Two forks and the mast carriage of a stacker meet at one upright part, which also backs the pallet. Heights are above the floor with the forks down; x is from the centre line.

- The forks are centred at x ±207.5. Each has two upright shanks 19.05 mm thick, 185 over their outsides, reaching up to height 170. They stand 6 proud behind this part, and from height 122 up they are flush with its front. A fork's top surface, at 90, runs in between its shanks.
- Each fork brings 7.85 kN at 600 mm ahead.
- Fixed legs stand under the forks, and need x ±66 about each fork's centre, up to height 79.
- Behind, two carriage sides with outer faces at x ±202 join it from height 90 to 491, and a chain plate from 190 to 209.
- A scanner behind looks through at heights 80 to 111, on the centre line.
- Two M18 sensors at (±160, 128).
- 300 a year; hands reach its lower edge.

Each fork brings 7.85 kN x 600 mm = 4.7 kN m, and its shanks must not rock in their joint. I let them right through a 31.75 mm S355 plate and weld them on both faces, so the weld lines lie a plate's thickness apart. From 122 up the shanks are flush in front, where a fillet finds no corner, so the slots' front edges have an 8 mm bevel at 45 degrees from height 98 up and round their ends. The weld fills it, and is ground flush for the pallet. At 98 the shanks' 40 mm heel curve still stands 8 mm ahead of the plate, enough for a fillet; above, it runs out.

The slots are 19.55 mm wide, 0.5 more than the shank, and end in full radii to avoid a notch at the top weld. Between each pair the plate is cut away up to 90. The fork's top passes beneath the tongue that remains, and the fixed legs find their room there too.

A 120 x 40 mm window from 75 to 115 clears the scanner's view. The larger window above, 280 x 160 mm, saves 11 kg. Below, the plate is 814 mm wide to back the pallet, and it narrows to 690 higher up.

It is plasma-cut, with its edges broken by 0.4 mm, which the model leaves out, and the lower corners rounded to 2 mm for the hand. A plasma cut that leans by 1 degree is 0.55 mm out through this plate, more than the slots' play, so they are cut 3 mm narrow and milled to size, with their bevels. The sensors' holes are drilled 17 mm and tapped M18 x 1.

The model, in build123d:

```python
"""Carriage plate. The shanks stand in its slots, and each fork's top passes under the tongue between them; all are welded on both faces."""

import math
from build123d import *

T19 = 19.05
SIDES = (1, -1)
FORK_X = 207.5  # 600 over the forks
CARRIAGE_T = 31.75
FORK_W = 185
FORK_H = 55
FORK_TOP = 90
FORK_Z = FORK_TOP - FORK_H
CARRIAGE_EDGE = [(407, FORK_Z), (407, 285, 10), (345, 350, 30), (345, 500, 20)]
CARRIAGE_WINDOW = (140, 270, 430)  # half width, from, to
SCAN_WINDOW = (120, 40, 95)  # width, height, middle
SHANK_TOP = 170
SLOT_PLAY = 0.25
BEVEL, BEVEL_Z = 8, 98  # of the slots' front edges, and where it starts: above, the shanks leave no corner for a fillet
HEEL_AT = (160, 128)


def sin(degrees):
    return math.sin(math.radians(degrees))


def tan(degrees):
    return math.tan(math.radians(degrees))


def corner(before, at, after, radius):
    """Start, middle and end of the arc that rounds a corner."""
    a, b = (before - at).normalized(), (after - at).normalized()
    half = a.get_angle(b) / 2
    return [at + a * (radius / tan(half)), at + (a + b).normalized() * (radius / sin(half) - radius), at + b * (radius / tan(half))]


def outline(points):
    """A face from its corners (u, v) or (u, v, radius)."""
    spots = [Vector(p[0], p[1]) for p in points]
    bends = [corner(spots[k - 1], spots[k], spots[(k + 1) % len(spots)], p[2]) if len(p) > 2 and p[2] else [spots[k]] for k, p in enumerate(points)]
    edges = []
    for before, bend in zip(bends[-1:] + bends, bends):
        if (bend[0] - before[-1]).length > 1e-6:
            edges.append(Edge.make_line(before[-1], bend[0]))
        if len(bend) > 1:
            edges.append(Edge.make_three_point_arc(*bend))
    face = Face(Wire(edges))
    return face if face.normal_at().Z > 0 else -face


def both_halves(points):
    """The corners of an outline that is symmetric about u = 0, from those of its right half."""
    return [*points, *((-p[0], *p[1:]) for p in points[::-1] if p[0])]


def discs(points, diameter, mode=Mode.SUBTRACT):
    with Locations(*points):
        Circle(diameter / 2, mode=mode)


def grid(u, v, at=(0, 0)):
    """The corners of a rectangle of holes."""
    return [(at[0] + a * u / 2, at[1] + b * v / 2) for a in SIDES if a > 0 or u for b in SIDES if b > 0 or v]


SHANK_X = (FORK_W - T19) / 2

slot = T19 + 2 * SLOT_PLAY
with BuildPart() as plate:
    with BuildSketch(Plane.XZ) as blank:
        add(outline(both_halves(CARRIAGE_EDGE)))
        with Locations(*grid(2 * FORK_X, 0)):
            Rectangle(2 * SHANK_X, 2 * FORK_TOP, mode=Mode.SUBTRACT)
            with Locations(*grid(2 * (SHANK_X + SLOT_PLAY), 0)):
                SlotCenterToCenter(2 * SHANK_TOP, slot, rotation=90, mode=Mode.SUBTRACT)
        fillet(blank.vertices().group_by(Axis.Y)[0], 2)  # no sharp corner on the lower edge
        with Locations((0, sum(CARRIAGE_WINDOW[1:]) / 2)):
            RectangleRounded(2 * CARRIAGE_WINDOW[0], CARRIAGE_WINDOW[2] - CARRIAGE_WINDOW[1], 30, mode=Mode.SUBTRACT)
        with Locations((0, SCAN_WINDOW[2])):
            RectangleRounded(*SCAN_WINDOW[:2], 16, mode=Mode.SUBTRACT)
        discs(grid(2 * HEEL_AT[0], 0, (0, HEEL_AT[1])), 18)
    extrude(amount=CARRIAGE_T)
    slots = [s * FORK_X + t * (SHANK_X + SLOT_PLAY) for s in SIDES for t in SIDES]
    reach = slot / 2 + BEVEL  # half the width over a slot's bevels, which lean by 45 degrees
    with BuildSketch(Plane.XY.offset(BEVEL_Z)):
        with Locations(*((x, 0) for x in slots)):
            Rectangle(2 * reach * sin(45), 2 * reach * sin(45), rotation=45)
    extrude(amount=SHANK_TOP - BEVEL_Z, mode=Mode.SUBTRACT)
    with Locations(*(Plane.XZ * Pos(x, SHANK_TOP) for x in slots)):  # the bevel runs on round the slots' ends
        Cone(reach, 0, reach, align=(Align.CENTER, Align.CENTER, Align.MIN), mode=Mode.SUBTRACT)

result = plate.part
```
